- Lower bearing for a swinging reticle retainer inside a pod's hood.
- Datum: the foot's plane is z = 0; y = 0 is the upright plane against which the retainer falls back.
- Foot: on a tongue 52 mm wide, with M3 screws from below at (±22, −5).
- Carries a 4 mm pin, 50 mm long, at y = −5.5, z = 19.5. The pin is tight in the link and turns in the stand.
- Link: 35 mm wide, 8 mm thick with round ends, 17 mm between pins. At rest its free pin hangs at y = 3.5, z = 5.1; it swings forward and up from there.
- A window pane stands at y = −10.
- Load: about 10 N from the reticles if the pod is tipped forward.
- Clean space; washed in water, static dissipative. 100 a year.

A fork holds the pin on both sides of the wide link, so the link can't twist. I mill it from dissipative polycarbonate.

The block is 52 mm wide, like its tongue, and 9.5 mm deep, which leaves 0.5 mm to the pane. A gap of 36 mm gives the link 0.5 mm at each side, and two ears 8 mm thick remain. Each is bored 4.1 mm for the turning pin and rises 4 mm above its centre.

The ears are joined by a floor only 2 mm thick. At rest the link's round end dips to 3.1 mm where it crosses the front face, so a floor of more than 3 mm would touch it. The M3 holes go up into the ears, where there is depth for 7.5 mm of blind thread. The front face is plain: it is the retainer's stop.

The model, in FreeCAD:

```python
"""Retainer stand. Stands on the frame's tongue."""

import FreeCAD as App
import Part
from FreeCAD import Vector

FRAME_H = 22
SILL = 1.5  # posts and panes stand in a recess
POST_Z = FRAME_H - SILL
HANGER_SCREWS = [(-11, -89), (11, -89)]
RETAINER_W = 52
RETAINER_GAP = 36
RETAINER_Y = -84
BRACKET_D, BRACKET_EAR, BRACKET_TAPPED = 9.5, 4, 7.5
STAND_FLOOR = 2
STAND_SCREWS = [(s * (RETAINER_W + RETAINER_GAP) / 4, HANGER_SCREWS[0][1]) for s in (-1, 1)]
SWING_Y = -89.5
SWING_ZS = (40, 145.5)
HINGE_D = 4
SMALL_R = 1.6
RUN = 0.05
pin = SWING_ZS[0] - POST_Z
floor = STAND_FLOOR
screws = STAND_SCREWS

bracket = Part.makeBox(RETAINER_W, BRACKET_D, pin + BRACKET_EAR, Vector(-RETAINER_W / 2, -BRACKET_D, 0))

gap = Part.makeBox(RETAINER_GAP, BRACKET_D, 2 * pin, Vector(-RETAINER_GAP / 2, -BRACKET_D, floor))
gap = gap.makeFillet(SMALL_R, [e for e in gap.Edges if e.BoundBox.YLength > BRACKET_D / 2])
bracket = bracket.cut(gap)

hinge = Part.makeCylinder(
    HINGE_D / 2 + RUN, RETAINER_W, Vector(-RETAINER_W / 2, SWING_Y - RETAINER_Y, pin), Vector(1, 0, 0)
)
bracket = bracket.cut(hinge)

for x, y in screws:
    bracket = bracket.cut(Part.makeCylinder(3 / 2, BRACKET_TAPPED, Vector(x, y - RETAINER_Y, 0)))  # M3

result = bracket
Part.show(result)
```
